Design the plate that closes the rear of a robot's wrist gearbox and centres the wrist on the forearm. Datum: the forearm's end face on the roll axis, forward positive.

- Forearm: 230 mm across, recess 184 by 5 deep, twelve M10 on a 207 mm circle, the first at 15°. Angles run from the robot's right toward the top.
- Gearbox housing at +25: six M6 from 0° and two 8 mm dowels at 30° and 210° on the same circle; oil inside, as far as 93 mm from the axis.
- A motor on the rear at 0: spigot 60, four M6 on 100 from 45°, flange diagonal 116.
- On the axis: a tube's rear bearing, 47 by 12, front face at +25, free to slide.
- Two 20 mm shafts, 63 to each side and 16 up: bearings 40 by 12 with front faces at +25, and behind them shaft seals 35 by 7.
- Peak tooth force 775 N a shaft; 3.1 kN m of torque passes through the clamped joint.
- It hangs 0.8 m from the elbow, so keep it light. 1,500 a year.

Loads on the bearings are small and the torque passes through clamped faces, so weight decides the material. In 6061-T6 the plate weighs about 2.6 kg; iron would add some 4 kg at the end of the forearm.

It is a disc 230 by 25, turned on both sides. The spigot, the motor's seat and the bore for the tube's bearing are all cut from the rear in one chucking, so they share one axis. The spigot is 183.9 across and 4 long, so the faces meet before it bottoms. A 140 mm recess inside it clears the motor's flange.

The two shaft seats are bored from the front in steps: 12 deep for the bearing, 8 for the seal, then a 24 mm way through. One set-up keeps them true to each other.

An O-ring groove, 188 mm at its root and 1.5 deep, runs outside the bearings and inside the screws. The six M6 heads are sunk below the rear face, which leaves 18 mm under them, so the plate lies flat on the forearm.

The part in FreeCAD (millimetres):

```python
"""Wrist plate. The origin is on the roll axis, 430 ahead of the forearm's end face: the brief's 0 is y = -430."""

import math
import FreeCAD as App
import Part
from FreeCAD import Vector

O, X, Y, Z = Vector(0, 0, 0), Vector(1, 0, 0), Vector(0, 1, 0), Vector(0, 0, 1)  # y ahead, x to the robot's right
PITCH = {6: 1}  # ISO 261
CLEAR = {6: 6.6, 10: 11}  # ISO 273
B_6005_D = 47
B_6203_D, B_6203_WIDTH = 40, 12
PILOT_SLIP = 0.1
FIT_H7 = 0.012  # mean play of the ball bearings' outer rings, which slide in by hand


def ring(centre, pcd, count, start=0):
    turns = [math.radians(start + 360 * k / count) for k in range(count)]
    return [centre + (X * math.cos(t) + Z * math.sin(t)) * (pcd / 2) for t in turns]


def moved(points, by):
    return [p + by for p in points]


FOREARM_L = 1220
MOTOR_PILOT, MOTOR_PCD, MOTOR_SCREW = 60, 100, 6
GROOVE_W = 2.8
GROOVE_DEEP = 1.5

NOSE_FACE = 790
NOSE_R = 115
NOSE_PILOT = 184
NOSE_PCD = 207
SHAFT_X, SHAFT_UP = 63, 16  # the two shafts, from the roll axis
PLATE_BACK = NOSE_FACE - FOREARM_L
PLATE_FRONT = PLATE_BACK + 25
SHAFTS_AT = [Vector(s * SHAFT_X, 0, SHAFT_UP) for s in (-1, 1)]
WRIST_PINS = ring(Y * PLATE_FRONT, NOSE_PCD, 2, 30)
PLATE_SCREWS = ring(Y * PLATE_FRONT, NOSE_PCD, 6)
PLATE_GRIP = 18
PLATE_RING = 188  # root of the O-ring's groove
# mouths, way in, diameter, depth, kind: drill, flat, bore, ream or tap
PLATE_CUTS = {
    "bearings": (moved(SHAFTS_AT, Y * PLATE_FRONT), -Y, B_6203_D + FIT_H7, B_6203_WIDTH, "bore"),
    "seals": (moved(SHAFTS_AT, Y * (PLATE_FRONT - B_6203_WIDTH)), -Y, 35, 8, "bore"),
    "shafts": (moved(SHAFTS_AT, Y * PLATE_FRONT), -Y, 24, 29.5, "flat"),
    "bolts": (ring(Y * PLATE_FRONT, NOSE_PCD, 12, 15), -Y, CLEAR[10], 26, "drill"),
    "pins": (WRIST_PINS, -Y, 8, 10, "ream"),
    "housing": (PLATE_SCREWS, -Y, CLEAR[6], 26, "drill"),
    "housing seats": (moved(PLATE_SCREWS, Y * (PLATE_BACK - PLATE_FRONT)), Y, 11, PLATE_FRONT - PLATE_BACK - PLATE_GRIP, "flat"),
    "motor": (ring(Y * PLATE_BACK, MOTOR_PCD, 4, 45), Y, MOTOR_SCREW, 12, "tap"),
}


def turned(profile, at=O, way=Y):
    """Revolves (radius, height) about the way."""
    points = [at + X * r + way * h for r, h in profile]
    return Part.Face(Part.makePolygon(points + points[:1])).revolve(at, way, 360)


def hole_profile(d, depth, kind):
    r, point = d / 2, math.tan(math.radians(20))
    if kind == "tap":
        pitch = PITCH[d]
        core, end = r - pitch / 2, depth + 2 * pitch
        return [(0, 0), (r, 0), (r, depth), (core, depth), (core, end), (0, end + core * point)]
    if kind == "bore":
        return [(0, 0), (r + 0.4, 0), (r, 0.4), (r, depth), (0, depth)]
    if kind == "ream":
        return [(0, 0), (r, 0), (r, depth), (r - 0.1, depth), (r - 0.1, depth + 1), (0, depth + 1 + (r - 0.1) * point)]
    return [(0, 0), (r, 0), (r, depth), (0, depth + r * point * (kind == "drill"))]


EDGE = 0.5
SPIGOT_R = (NOSE_PILOT - PILOT_SLIP) / 2
TUBE_R = (B_6005_D + FIT_H7) / 2  # the tube's rear bearing floats
WRIST_PLATE = [
    # the outside, with every outer edge broken
    (SPIGOT_R - EDGE, PLATE_BACK - 4),
    (SPIGOT_R, PLATE_BACK - 4 + EDGE),
    (SPIGOT_R, PLATE_BACK),
    (NOSE_R - EDGE, PLATE_BACK),
    (NOSE_R, PLATE_BACK + EDGE),
    (NOSE_R, PLATE_FRONT - EDGE),
    (NOSE_R - EDGE, PLATE_FRONT),
    # the bore, with a lead-in at both mouths
    (TUBE_R + EDGE, PLATE_FRONT),
    (TUBE_R, PLATE_FRONT - EDGE),
    (TUBE_R, PLATE_BACK + 4),
    (MOTOR_PILOT / 2, PLATE_BACK + 4),
    (MOTOR_PILOT / 2, PLATE_BACK),
    (70, PLATE_BACK),
    (70, PLATE_BACK - 4 + EDGE),
    (70 + EDGE, PLATE_BACK - 4),
]

plate = turned(WRIST_PLATE)
for points, way, d, depth, kind in PLATE_CUTS.values():
    for p in points:
        plate = plate.cut(turned(hole_profile(d, depth, kind), p, way))

groove = Part.makeCylinder(PLATE_RING / 2 + GROOVE_W, GROOVE_DEEP, Y * PLATE_FRONT, -Y)
groove = groove.cut(Part.makeCylinder(PLATE_RING / 2, GROOVE_DEEP, Y * PLATE_FRONT, -Y))
plate = plate.cut(groove)

result = plate.removeSplitter()
Part.show(result)
```
